A cover for a small quadcopter's electronics, which also carries its antennas and GPS. Datum: middle of the deck; x forward, y left, z up, in mm.

- Deck: M2 threads at x ±27.
- Control board: 33 square, turned 45°. Soldered leads leave over the deck on all four sides and stay when the cover lifts.
- USB plug, 10.6 wide × 8.5 high: rear right side, just above the deck, 5 from its middle toward the right corner.
- Propeller discs start 21 out on the diagonals.
- Transmitter, 15 × 14 × 0.8, centred, back at z 11.2; gives off 1.4 W. Heat spreader's upper face at z 8. M2 screws at y ±9.7 also hold the GPS case on top.
- Antenna stem, 2 thick, at x −20.5; aerial, 1.3, at x 20.5. Coax 1.13, plug 2.4. GPS wires enter near x −12.
- Antenna: 2.2 g, centred 40 above the roof, 250 m/s² in landings.
- 200 a year, in sun.

The board and the propellers leave little choice in plan. A 36.5 mm square with 0.9 mm walls clears the board by 0.85 mm and the discs by 2.75 mm. Left sharp, the front and rear corners would reach 25.8 mm, under the screw heads, so they are cut flat at 23.5 mm.

It is printed in ASA with its 0.7 mm roof on the bed; only the two lugs need support. Windows open at the rim let it lift off over the soldered leads. At the rear right, the lead window and the taller USB window run into one.

Under the roof, two ribs with end lugs locate the transmitter fore and aft with 0.2 mm play at each end, and two bosses 3.8 mm long seat the spreader. Slots 1.1 mm wide let warm air out.

A landing puts about 22 N·mm on the antenna's root. Its stem is therefore glued into a socket 5 mm long, tied to roof and end wall. A side slit admits the coax.

The part in CadQuery (millimetres):

```python
"""Canopy. Its rim stands on z = 0."""

import cadquery as cq

ARMS = {"front left": 45, "rear left": 135, "rear right": 225, "front right": 315}
DECK = 23.5  # top of the frame above the floor
LEAD_IN = 0.4
M2_CLEAR = 2.3
CANOPY = 36.5
CANOPY_H = 12.5
CANOPY_R = 5
CANOPY_END = 23.5  # the front and rear corners are cut flat here
WALL = 0.9
ROOF_T = 0.7
ROOF = DECK + CANOPY_H
LUG_X, LUG_W, LUG_T = 27, 5.2, 2.5
WINDOW_W, WINDOW_H = 12, 4.5
USB_WINDOW_W, USB_WINDOW_H = 11.6, 9.1  # rear right wall; passes the largest USB Micro-B overmould, 10.6 x 8.5
LEAD_WINDOW_SHIFT = -3.6  # that wall's leads have their window beside it
SLOT_W = 1.1
SIDE_SLOTS = [(15.5, 13), (18.5, 8)]  # distance from the middle, length
END_SLOTS = [(12.8, 18), (16.2, 11)]
MAST_X = 20.5  # antenna at the rear, aerial at the front
MAST_SLOT = 5.5
SOCKET_D, SOCKET_L = 4.4, 5  # each mast is glued into a socket, which is tied to roof and end wall
STEM_BORE, SLEEVE_BORE = 2.1, 1.5
SHOULDER_D, SHOULDER_H = 1.4, 0.5  # the antenna's stem stands on it
COAX_SLIT, COAX_SLIT_TURN = 1.2, 60  # lets the antenna's coax into its socket from the side
PLUG_HOLE = (-17.9, 0.8, 4.5, 5.6)  # passes the antenna's U.FL plug; x, y, length, width
GPS_WIRE_HOLE = (-11.7, -4.5, 3.3, 8.5)
BOSS_D = 4.4  # the heat spreader is screwed against two bosses
VTX_RIB_Y, VTX_RIB_W, VTX_RIB_H = 5, 1.2, 0.6  # the transmitter lies against two ribs, between their lugs
VTX_LUG_L, VTX_PLAY = 1.2, 0.2
EAR_Y = 9.7
BOARD_TURN = 45
USB_SHIFT = 5  # the socket's place along the rear right edge
VTX_L = 15
VTX_PCB = 0.8
SHIELD_H = 2
VTX_Z = ROOF - ROOF_T - VTX_RIB_H
VTX_PAD_T, VTX_PAD_SQUEEZE = 0.5, 0.1
SPREADER_TOP = VTX_Z - VTX_PCB - SHIELD_H - VTX_PAD_T + VTX_PAD_SQUEEZE
MAST_FOOT = ROOF - SOCKET_L + SHOULDER_H


def canopy_block(inset, height):
    return (
        cq.Workplane()
        .rect(CANOPY - 2 * inset, CANOPY - 2 * inset)
        .extrude(height)
        .rotate((0, 0, 0), (0, 0, 1), BOARD_TURN)
        .edges("|Z")
        .edges(">Y or <Y")
        .fillet(CANOPY_R - inset)
        .intersect(cq.Workplane().rect(2 * (CANOPY_END - inset), 2 * CANOPY).extrude(height))
    )


def window(angle, shift, width, height):
    return (
        cq.Workplane()
        .box(4 * WALL, width, height, centered=(True, True, False))
        .translate((CANOPY / 2, shift, 0))
        .rotate((0, 0, 0), (0, 0, 1), angle)
    )


ceiling = CANOPY_H - ROOF_T
floor_plane = cq.Workplane()
ceiling_plane = cq.Workplane(origin=(0, 0, ceiling))
top_plane = cq.Workplane(origin=(0, 0, CANOPY_H))

canopy = (
    canopy_block(0, CANOPY_H)
    .union(floor_plane.slot2D(2 * LUG_X + LUG_W, LUG_W).extrude(LUG_T))
    .cut(canopy_block(WALL, ceiling))
)

bosses = ceiling_plane.rarray(1, 2 * EAR_Y, 1, 2).circle(BOSS_D / 2).extrude(-(ROOF - ROOF_T - SPREADER_TOP))
ribs = ceiling_plane.rarray(1, 2 * VTX_RIB_Y, 1, 2).rect(VTX_L + 2 * VTX_PLAY, VTX_RIB_W).extrude(-VTX_RIB_H)
lugs = (
    ceiling_plane.rarray(VTX_L + 2 * VTX_PLAY + VTX_LUG_L, 2 * VTX_RIB_Y, 2, 2)
    .rect(VTX_LUG_L, VTX_RIB_W)
    .extrude(-(VTX_RIB_H + VTX_PCB))
)
canopy = canopy.union(bosses).union(ribs).union(lugs)

for name, angle in ARMS.items():
    canopy = canopy.cut(window(angle, LEAD_WINDOW_SHIFT if name == "rear right" else 0, WINDOW_W, WINDOW_H))
canopy = canopy.cut(window(ARMS["rear right"], USB_SHIFT, USB_WINDOW_W, USB_WINDOW_H))

for far, long in SIDE_SLOTS:
    canopy = canopy.cut(top_plane.rarray(1, 2 * far, 1, 2).rect(long, SLOT_W).extrude(-ROOF_T))
for far, long in END_SLOTS:
    canopy = canopy.cut(top_plane.rarray(2 * far, 1, 2, 1).rect(SLOT_W, long).extrude(-ROOF_T))
for x, y, long, wide in (GPS_WIRE_HOLE, PLUG_HOLE):
    canopy = canopy.cut(top_plane.moveTo(x, y).rect(long, wide).extrude(-ROOF_T))

tie = CANOPY_END - MAST_X - WALL / 2
sockets = top_plane.rarray(2 * MAST_X, 1, 2, 1).circle(SOCKET_D / 2).extrude(-SOCKET_L)
ties = top_plane.rarray(2 * MAST_X + tie, 1, 2, 1).rect(tie, SOCKET_D - WALL).extrude(-SOCKET_L)
canopy = canopy.union(sockets.union(ties))

mast_slots = top_plane.rarray(2 * MAST_X, 1, 2, 1).rect(SLOT_W, MAST_SLOT).extrude(-ROOF_T)
sleeve_bore = top_plane.moveTo(MAST_X, 0).circle(SLEEVE_BORE / 2).extrude(-SOCKET_L)
stem_bore = (
    cq.Workplane("XZ", origin=(-MAST_X, 0, MAST_FOOT - DECK))
    .polyline(
        [
            (0, -SHOULDER_H),
            (SHOULDER_D / 2, -SHOULDER_H),
            (STEM_BORE / 2, 0),
            (STEM_BORE / 2, SOCKET_L),
            (0, SOCKET_L),
        ]
    )
    .close()
    .revolve(360, (0, 0), (0, 1))
)
coax_slit = (
    cq.Workplane()
    .rect(SOCKET_D / 2 + LEAD_IN, COAX_SLIT, centered=(False, True))
    .extrude(-SOCKET_L)
    .rotate((0, 0, 0), (0, 0, 1), COAX_SLIT_TURN)
    .translate((-MAST_X, 0, CANOPY_H))
)
canopy = canopy.cut(mast_slots).cut(sleeve_bore).cut(stem_bore).cut(coax_slit)

screw_holes = (
    floor_plane.pushPoints([(0, EAR_Y), (0, -EAR_Y), (LUG_X, 0), (-LUG_X, 0)])
    .circle(M2_CLEAR / 2)
    .extrude(CANOPY_H)
)
result = canopy.cut(screw_holes)
```
